A satellite antenna has to stand at least 50 mm above the lid of a drone's electronics box, clear of the wiring below. Design its support. Datum: the centre of the lid's flat seat, 23.6 mm across.

Below: two 2.9 mm thread-forming screws come up through the lid at x ±7.5 and reach 6.2 mm into your part. The antenna's lead, with a plug 3.5 mm across, passes a 6.65 mm hole in the centre. A gasket lies under the foot.

Above: an aluminium disc, 60 mm across and 3 mm thick, held by two 2.9 mm screws at y ±17.5 that reach 6.5 mm below it. Under its centre hang a nut 8 mm across flats and a lead end, 8 mm deep in all.

A neighbouring fitting comes within 24 mm of the axis, and its lead within 16 mm, both up to 12 mm high. The load is about 60 g on top at 3 g, with wind and rain. 60 a year.

The foot must be slim and the top wide, with a passage for the lead between them. Turned from bar, most of the material would end up as chips. Printing in PA12 powder gives the flare at no extra cost and needs no mould.

The mast is 58 mm high. The foot is 23 mm across and stays straight for 30 mm, which passes the neighbour with room to spare. Then it flares to 59 mm, just inside the disc's edge, so the disc is supported all round its rim.

The bore is 7 mm, twice the plug's size. Pilot holes of 2.3 mm take the screws from below; each has 2.85 mm of plastic both toward the bore and toward the outside. The top is hollowed into a bowl 16 mm deep at the bore, which clears the nut and the lead's end. Two 7 mm bosses rise in it for the disc's screws.

The disc is bedded in neutral-cure silicone. If it lay dry on the printed rim, water would creep in between and run down the bowl and the bore into the electronics box. A bead goes all round the 3 mm wide rim and round both screw holes before the disc is screwed down, and another round the nut under the disc, because the hole there lies right over the bore. To take the disc off later, the silicone is cut, and then laid anew.

It is printed upright, which keeps the foot and the bore round. The bore is open at both ends, so loose powder is blown out of it afterwards.

CAD program (FreeCAD, mm):

```python
"""Antenna mast. z = 0 is the underside of its foot, which the gasket holds 0.8 mm above the lid's seat."""

import FreeCAD as App
import Part
from FreeCAD import Vector

TAPPING_PILOT = 2.3
TAPPING_DEPTH = 9
BOSS_D = 8
MAST_D = 23
MAST_BORE = 7
MAST_SCREW_R = 7.5
MAST_H, MAST_FLARE, BOWL_H, PLANE_SCREW_R = 58, [(11.5, 30), (14, 40), (22, 47.5), (28, 53.5), (29.5, 58)], 8, 17.5


def both(x, y):
    """A point on both sides of the centre line."""
    return [(x, y), (x, -y)]


MAST_SCREWS = [(MAST_SCREW_R, 0), (-MAST_SCREW_R, 0)]


def discs(points, d, z, height):
    """Cylinders of one diameter standing on z, for a pattern of holes or bosses."""
    return [Part.makeCylinder(d / 2, height, Vector(x, y, z)) for x, y in points]


rim = MAST_FLARE[-1][0]  # the disc is bedded on the rim in silicone, which keeps rain out of the bore
flare = Part.BSplineCurve()
flare.interpolate(Points=[Vector(x, 0, z) for x, z in MAST_FLARE],
                  InitialTangent=Vector(0, 0, 1), FinalTangent=Vector(0.15, 0, 1))
outline = Part.makePolygon([Vector(x, 0, z) for x, z in [
    MAST_FLARE[-1], (rim - 3, MAST_H), (PLANE_SCREW_R, MAST_H - BOWL_H), (MAST_BORE / 2, MAST_H - 2 * BOWL_H),
    (MAST_BORE / 2, 0), (MAST_D / 2, 0), MAST_FLARE[0]]])
profile = Part.Face(Part.Wire([flare.toShape()] + outline.Edges))
mast = profile.revolve(Vector(0, 0, 0), Vector(0, 0, 1), 360)

boss_h = BOWL_H + 2.5
mast = mast.fuse(discs(both(0, PLANE_SCREW_R), BOSS_D - 1, MAST_H - boss_h, boss_h)).removeSplitter()

plane_screw_depth = TAPPING_DEPTH - 1.5
mast = mast.cut(discs(both(0, PLANE_SCREW_R), TAPPING_PILOT, MAST_H - plane_screw_depth, plane_screw_depth))
mast = mast.cut(discs(MAST_SCREWS, TAPPING_PILOT, 0, TAPPING_DEPTH))

result = mast
Part.show(result)
```
